- Job: joins the outer ring of a ball bearing to the turntable of a small robotic arm, and turns with both.
- Datum: the bearing's axis and underside, z = 0.
- Bearing: 45 × 58 × 7 mm. Its inner ring stands still. A snap ring of 48.4 mm diameter lies on it up to z = 8.5.
- Turntable: underside at z = 10.5, held by four M3 screws on a 68 mm circle at 0, 90, 180 and 270°, and centred by two 2 mm dowels on a 70 mm circle at 45 and 225°. The dowels are fixed in this part.
- A flat ring below, pulled up by the same screws, must clamp the outer ring.
- Load: 2.4 N·m tilting, 11 N down.
- Room: 80 mm diameter.
- Dry indoor use; 1,500 needed yearly.

The bearing seat, its lip and the outside must run true to each other, so I turn them in one chucking from 6061 bar. The holes follow in a jig that centres in the seat.

The seat is 58 mm. Above it a lip of 55 mm bore covers the outer ring by 1.5 mm and clears the snap ring by 3.3 mm all round. The body ends at z = 10.5, flat under the turntable.

Its lower face starts at z = 0.25. The ring below therefore meets the bearing first, and the four screws squeeze the outer ring instead of closing metal on metal.

An outside diameter of 76 mm leaves 2.3 mm of wall beyond the 3.4 mm screw holes. The dowel holes are reamed to 1.98 mm, a press fit, and run right through.

The model, in CadQuery:

```python
"""Bearing housing. z = 0 is the bearing's underside; two dowels centre the turntable on it."""

from math import cos, radians, sin
import cadquery as cq

SHEET = 2
M3_CLEAR = 3.4
DOWEL_PRESS = 1.98
PLATE_Z, PLATE_T = 7, 3
PLATE_TOP = PLATE_Z + PLATE_T
SHELL_TOP = 72
PILLAR_L = 42
DECK_Z = PLATE_TOP + PILLAR_L
DECK_TOP = DECK_Z + SHEET
BEARING_D = 58
BEARING_W = 7
OUTER_LAND = 55
HOUSING_D = 76
CLAMP_GAP = 0.25
HUB_FOOT = 5.5
BEARING_Z = DECK_TOP + HUB_FOOT
TABLE_PCD = 68
TABLE_Z = SHELL_TOP - SHEET
TABLE_DOWEL_PCD, TABLE_DOWEL_ANGLES = 70, (45, 225)


def circle_points(pcd, angles):
    return [(pcd / 2 * cos(radians(a)), pcd / 2 * sin(radians(a))) for a in angles]


TABLE_HOLES = circle_points(TABLE_PCD, (0, 90, 180, 270))
TABLE_DOWELS = circle_points(TABLE_DOWEL_PCD, TABLE_DOWEL_ANGLES)

HOUSING_H = TABLE_Z - BEARING_Z

result = (
    cq.Workplane("XZ")
    .polyline([(BEARING_D / 2 + 0.5, CLAMP_GAP), (HOUSING_D / 2, CLAMP_GAP), (HOUSING_D / 2, HOUSING_H), (OUTER_LAND / 2, HOUSING_H),
               (OUTER_LAND / 2, BEARING_W), (BEARING_D / 2, BEARING_W), (BEARING_D / 2, CLAMP_GAP + 0.5)])
    .close()
    .revolve(360, (0, 0, 0), (0, 1, 0))
    .faces(">Z").workplane(origin=(0, 0, 0))
    .pushPoints(TABLE_HOLES)
    .hole(M3_CLEAR)
    .faces(">Z").workplane(origin=(0, 0, 0))
    .pushPoints(TABLE_DOWELS)
    .hole(DOWEL_PRESS)
)
```
